A hand-held control with an emergency stop hangs by magnets on the painted steel front of a robot, and this part closes its rear. The control's shell is 48 x 150 mm with corners of 7 mm. From its middle, screw bosses for 2.9 mm tapping screws, 10 mm deep, lie 15 mm to each side, at 66 mm below and 59 mm above. A slot of 28 x 4 mm passes through the shell 69 mm above the middle. The stop is pressed 36 mm above the middle. Two disc magnets, 20 mm across and 4 mm thick, must touch the steel, whose flat face begins about 24 mm above the control's middle; below that the wall is set back by 3 mm. Greenhouse air, daily handling, five a year.

Where the steel begins decides where the magnets go: both sit in the upper half, 31 and 54 mm above the middle. The lower one overhangs the start of the flat by about 3 mm. The stop lies between them, so a press pushes the control against the wall and doesn't tip it.

Printed in PA12 powder, the plate needs no mould for five a year, and the pockets cost nothing extra. It is 7 mm thick. The magnets' pockets are 4 mm deep, so glued magnets end flush with the outside and keep 3 mm of plastic behind them. The pockets are 20.4 mm wide, for glue and print tolerance.

The screw heads are sunk by 4.5 mm, so they can't scratch the paint or hold the magnets off. The 2.5 mm left under them lets a 9.5 mm screw bite 7 mm into the shell. The outline and the slot follow the shell.

The model, in FreeCAD:

```python
"""Pendant back."""

import FreeCAD as App
import Part
from FreeCAD import Vector

pendant_size = (48, 150, 20)
pendant_back_t = 7
pendant_screws, pendant_magnet_ys, magnet_d, magnet_t = ((-15, -66), (15, -66), (-15, 59), (15, 59)), (31, 54), 20, 4


def drill(x, y, d, depth):
    """A hole's cutter, going up from the underside."""
    lead = 0.2
    return Part.makeCylinder(d / 2, depth + lead, Vector(x, y, -pendant_back_t - lead))


def rounded_block(width, height, radius, y, bottom, top):
    block = Part.makeBox(width, height, top - bottom, Vector(-width / 2, y - height / 2, bottom))
    return block.makeFillet(radius, [e for e in block.Edges if e.BoundBox.ZLength > (top - bottom) / 2])


pendant_width, pendant_height = pendant_size[:2]
pendant_head = pendant_back_t - 2.5
pendant_slot = pendant_height / 2 - 6

back = rounded_block(pendant_width, pendant_height, 7, 0, -pendant_back_t, 0)
cutters = [rounded_block(28, 4, 1.9, pendant_slot, -pendant_back_t - 1, 1)]
for x, y in pendant_screws:
    cutters.append(drill(x, y, 3.4, pendant_back_t + 1))
    cutters.append(drill(x, y, 6.2, pendant_head))
for y in pendant_magnet_ys:
    cutters.append(drill(0, y, magnet_d + 0.4, magnet_t))

for cutter in cutters:
    back = back.cut(cutter)

result = back.removeSplitter()
Part.show(result)
```
